Design the second compound gear of a servo's reduction, 50,000 a year. Heights count from the deck, z=0, in mm.

It turns on a fixed 1.5 pin that stands on a post. The post is 7.2 across up to z=3.0, then slimmer, and ends at z=5.0 in a 3 mm face on which the gear rides. A bush above starts at z=8.6.

Both mating gears share an axis 9.0 away. The driver has 12 teeth, module 0.3, shift +0.35, at z=1.0–2.6; a 15.4 wheel lies under it, up to z=1.0. Reduction here: 4:1. The driven wheel has 41 teeth, module 0.35, shift −0.3, at z=6.5–8.4; reduction 4.1:1, tooth load 110 N at stall. Between these two, a pinion 6.4 across turns on that same axis.

Speed is up to 840 rpm, in grease. It is lowered on from above.

The input mesh is beside the post and the output mesh above it, so the gear has to reach over the post. It becomes a top hat: a 48-tooth wheel at the brim and a 10-tooth pinion on the crown.

The hat is 10.8 mm outside, 0.4 mm from the neighbouring pinion, and 8.8 inside, 0.8 clear of the post. Its crown is 1.2 mm thick. Crown and pinion together give a bore 3.4 mm long, at 1.52 mm on the 1.5 pin.

The pinion's teeth run down to the crown, where a hob couldn't run out. Metal injection moulding forms hat and both sets of teeth in one piece. With a form factor of 0.3 the root stress is 110 / (1.9 x 0.35 x 0.3) = 550 MPa, hence 16MnCr5, case-hardened. The wheel carries far less and is 1 mm thick.

A shift of +0.52 strengthens the small pinion's roots. Its free end is chamfered, which helps the next wheel slide into mesh.

CAD program (FreeCAD, mm):

```python
"""Second gear. A top hat, which covers the post and lifts its pinion to the driven wheel.

The part's z=0 is the underside of its brim, 1.3 above the deck. DECK_Z and the heights built on it count from the servo's foot.
"""

import FreeCAD as App
import Part
from FreeCAD import Vector
from math import acos, cos, degrees, pi, radians, sin, tan

DRAFT = 0.5
DECK_Z = 25.8
LEAD_IN = 0.3


class Gear:
    def __init__(self, module, teeth, shift, addendum=1, pressure_angle=20, backlash=0.025):
        self.module = module
        self.teeth = teeth
        self.shift = shift
        self.addendum = addendum
        self.pressure_angle = pressure_angle
        self.backlash = backlash


WHEEL_2 = Gear(0.3, 48, -0.35)
PINION_2 = Gear(0.35, 10, 0.52, 0.9)
ROOT_FILLET = 0.25  # its height, in modules


def tip_d(gear):
    return gear.module * (gear.teeth + 2 * gear.addendum + 2 * gear.shift)


def root_d(gear):
    return gear.module * (gear.teeth - 2.5 + 2 * gear.shift)


FAR_PIN_D = 1.5
RUNNING_FIT = 0.02
BUSH_PROUD = 0.2
SMALL_CHAMFER = 0.1
TOOTH_CHAMFER = 0.2
FAR_BORE = FAR_PIN_D + RUNNING_FIT
WHEEL_1_T = 0.8
WHEEL_2_T = 1
WHEEL_3_T = 1.9
GEAR_3_L = 5.8
HAT_D, HAT_BORE, HAT_TOP_T = 10.8, 8.8, 1.2
GEAR_GAP = 0.3
GEAR_1_L = WHEEL_1_T + WHEEL_2_T + 2 * GEAR_GAP
GEAR_1_Z = DECK_Z + BUSH_PROUD
GEAR_2_Z = GEAR_1_Z + WHEEL_1_T + GEAR_GAP
GEAR_3_Z = GEAR_1_Z + GEAR_1_L
TRAIN_TOP = GEAR_3_Z + GEAR_3_L
UNDER_WHEEL_3 = TRAIN_TOP - WHEEL_3_T - GEAR_GAP  # the top of the hat, a gap below the driven wheel
GEAR_2_L, HAT_H = TRAIN_TOP - GEAR_2_Z, UNDER_WHEEL_3 - GEAR_2_Z


def polar(r, angle):
    return Vector(r * cos(radians(angle)), r * sin(radians(angle)), 0)


def drafted(d, base, end, edge):
    """A disc, drawn from height base up to height end. It narrows by the draft angle; edge rounds its far rim."""
    height = end - base
    cone = Part.makeCone(d / 2, d / 2 - height * tan(radians(DRAFT)), height, Vector(0, 0, base))
    rim = [e for e in cone.Edges if e.CenterOfMass.z > end - 0.01]
    return cone.makeFillet(edge, rim)


def turned(*points):
    """A solid of revolution about z, from the (r, z) corners of its half section."""
    corners = [Vector(r, 0, z) for r, z in points]
    profile = Part.Face(Part.makePolygon(corners + corners[:1]))
    return profile.revolve(Vector(0, 0, 0), Vector(0, 0, 1), 360)


def bore(d, start, end, lead_ins=(LEAD_IN, LEAD_IN)):
    """A hole along z with a chamfer at each end."""
    r, (first, last) = d / 2, lead_ins
    return turned((0, start), (r + first, start), (r, start + first), (r, end - last), (r + last, end), (0, end))


def flank(gear, inner, outer, count):
    """Radius and half angle of a tooth at count places along its involute."""
    pitch_r, angle = gear.module * gear.teeth / 2, radians(gear.pressure_angle)
    base_r = pitch_r * cos(angle)
    thickness = gear.module * (pi / 2 + 2 * gear.shift * tan(angle)) - gear.backlash
    places = []
    for k in range(count):
        r = inner + (outer - inner) * k / (count - 1)
        roll = acos(min(1, base_r / r))
        places.append((r, degrees(thickness / (2 * pitch_r) + tan(angle) - angle - tan(roll) + roll)))
    return places


def spline(points):
    curve = Part.BSplineCurve()
    curve.interpolate(points)
    return curve.toShape()


def teeth(gear):
    """A gear's outline, with a tooth on +x and fully rounded roots."""
    root_r, step = root_d(gear) / 2, 360 / gear.teeth
    side = flank(gear, root_r + ROOT_FILLET * gear.module, tip_d(gear) / 2, 7)
    (foot_r, foot_half), (tip_r, tip_half) = side[0], side[-1]
    tooth = [
        spline([polar(r, -half) for r, half in side]),
        Part.Arc(polar(tip_r, -tip_half), polar(tip_r, 0), polar(tip_r, tip_half)).toShape(),
        spline([polar(r, half) for r, half in reversed(side)]),
        Part.Arc(polar(foot_r, foot_half), polar(root_r, step / 2), polar(foot_r, step - foot_half)).toShape(),
    ]
    edges = [edge.rotated(Vector(0, 0, 0), Vector(0, 0, 1), k * step) for k in range(gear.teeth) for edge in tooth]
    return Part.Face(Part.Wire(edges))


def pinion(gear, start, end):
    """Its teeth from start up to its free end, where a chamfer leads them into mesh."""
    r = tip_d(gear) / 2 + TOOTH_CHAMFER
    body = teeth(gear).translated(Vector(0, 0, start)).extrude(Vector(0, 0, end - start))
    return body.common(
        turned((0, start), (r, start), (r, end - 2 * TOOTH_CHAMFER), (r - 2 * TOOTH_CHAMFER, end), (0, end))
    )


gear = teeth(WHEEL_2).extrude(Vector(0, 0, WHEEL_2_T))
gear = gear.fuse(drafted(HAT_D, WHEEL_2_T, HAT_H, LEAD_IN))
gear = gear.fuse(pinion(PINION_2, HAT_H, GEAR_2_L))
gear = gear.cut(drafted(HAT_BORE, 0, HAT_H - HAT_TOP_T, LEAD_IN))
gear = gear.cut(bore(FAR_BORE, HAT_H - HAT_TOP_T, GEAR_2_L, (LEAD_IN, SMALL_CHAMFER)))

result = gear
Part.show(result)
```
